An upright air cylinder balances the weight of a robot's arm and needs a seat at its lower end. Measured from the cylinder's axis, the carriage plate that must carry it, 12 mm thick, is 68 mm behind. The inner faces of a sheet cover lie 18.5 mm in front and 18.5 mm to one side, and the cover should find support here. On the other side the arm slides past at 22 mm. The cylinder's 30 mm shoulder rests on the seat. Below it projects a nose, M22 x 1.5 and 26 mm long, for a nut 30 mm across flats and 8 mm high. The cylinder presses down with 80 N, or with 200 N if its regulator fails. Make 400 a year.

The nose leaves 26 - 8 = 18 mm for the seat under a full nut. I make the bracket 16 mm thick, so 2 mm of thread still shows.

It is a block of 6061, milled to 86.5 x 37 mm, with a 22.4 mm bore for the nose. The width carries the nut's 34.6 mm across corners, leaves 3.5 mm to the moving arm, and brings one side flush with the cover. The front also meets the cover, and an M4 thread in the side holds it.

Two M5 screws come through the carriage plate into the rear face, 18 mm apart. They sit at mid-thickness, so the bracket pries on its lower edge with only an 8 mm lever: 200 x 68 / 8 = 1700 N, or 850 N a screw. Threads 15 mm deep in the aluminium take that. At the root, bending stays near 9 MPa.

With its bore alone, the block could be fixed neither to the plate nor to the cover. So it has three threads at mid-thickness, 8 mm above the underside: two M5, 15 mm deep, in the rear face, 9 mm to each side of the cylinder's axis; and one M4, 8 mm deep, in the side that meets the cover (y = -18.5), 38 mm behind the axis. The tap drills run 2 mm deeper. The M5 holes then end 51 mm behind the axis, clear of the M4 hole and of the nose's bore.

CAD program (build123d, mm):

```python
"""Nose bracket."""

import math
from collections import defaultdict, namedtuple
from functools import cache
from build123d import *

CUT = Mode.SUBTRACT
SKIN = 1.5
CROSS_SEAT = 1
Guide = namedtuple("Guide", "width height waist screw hole head sink top gap block_w block_l steel_l pitch_l pitch_w depth grams_m grams")
GUIDE_20 = Guide(20, 17.5, 14.6, 5, 6, 9.5, 8.5, 30, 4.6, 44, 77.5, 50.5, 36, 32, 6, 2210, 300)
GUIDE_15 = Guide(15, 15, 11, 4, 4.5, 7.5, 5.3, 28, 4.3, 34, 61.4, 39.4, 26, 26, 5, 1450, 180)
CROSS_X = 167
PLATE_T = 12
PLATE_X = CROSS_X + CROSS_SEAT - GUIDE_20.top - PLATE_T
BALANCE_X = 58
BALANCE_NOSE = 22
BRACKET_W = 37
NOSE_BRACKET_T = 16
ARM_L = 60
ARM_BACK = PLATE_X - GUIDE_15.top
ARM_FRONT = ARM_BACK - ARM_L


def outline(points):
    """A face through the points; a third number rounds that corner."""
    spots, corners, edges = [Vector(p[0], p[1]) for p in points], [], []
    for k, (p, v) in enumerate(zip(points, spots)):
        if len(p) > 2 and p[2]:
            r, a, b = p[2], (spots[k - 1] - v).normalized(), (spots[(k + 1) % len(spots)] - v).normalized()
            half = math.radians(a.get_angle(b)) / 2
            corners.append((v + a * (r / math.tan(half)), v + (a + b).normalized() * (r / math.sin(half) - r), v + b * (r / math.tan(half))))
        else:
            corners.append((v, None, v))
    for (start, middle, end), following in zip(corners, corners[1:] + corners[:1]):
        if middle is not None:
            edges.append(Edge.make_three_point_arc(start, middle, end))
        if (following[0] - end).length > 1e-6:
            edges.append(Edge.make_line(end, following[0]))
    return Face(Wire(edges))


def drill(piece):
    """Cuts the holes that HOLES lists for this piece. Threads stand at their major diameter."""
    tools = [Solid.make_cylinder(h.d / 2, h.depth, Plane(h.at, z_dir=h.way)) for h in HOLES[piece]]
    tools += [Solid.make_cylinder((h.d - h.pitch) / 2, h.beyond, Plane(Vector(h.at) + Vector(h.way) * h.depth, z_dir=h.way)) for h in HOLES[piece] if h.beyond]
    if tools:
        add(tools, mode=CUT)


def cylinder_bracket(piece, thickness, bore):
    front = ARM_FRONT + SKIN - BALANCE_X
    with BuildPart() as part:
        with BuildSketch():
            add(outline([(front, -BRACKET_W / 2, 3), (PLATE_X - BALANCE_X, -BRACKET_W / 2), (PLATE_X - BALANCE_X, BRACKET_W / 2), (front, BRACKET_W / 2, 3)]))
            Circle(bore / 2, mode=CUT)
        extrude(amount=thickness)
        drill(piece)
    return part.part


@cache
def make_nose_bracket():
    return cylinder_bracket("Nose bracket", NOSE_BRACKET_T, BALANCE_NOSE + 0.4)


Bore = namedtuple("Bore", "at way d depth pitch beyond")  # beyond: the tap drill's run past a blind thread
HOLES = defaultdict(list)
HOLES["Nose bracket"] = [
    *[Bore((PLATE_X - BALANCE_X, y, NOSE_BRACKET_T / 2), (-1, 0, 0), 5, 15, 0.8, 2) for y in (-9, 9)],  # M5, for the screws through the carriage plate
    Bore((38, -BRACKET_W / 2, NOSE_BRACKET_T / 2), (0, 1, 0), 4, 8, 0.7, 2),  # M4, for the cover
]

result = make_nose_bracket()
```
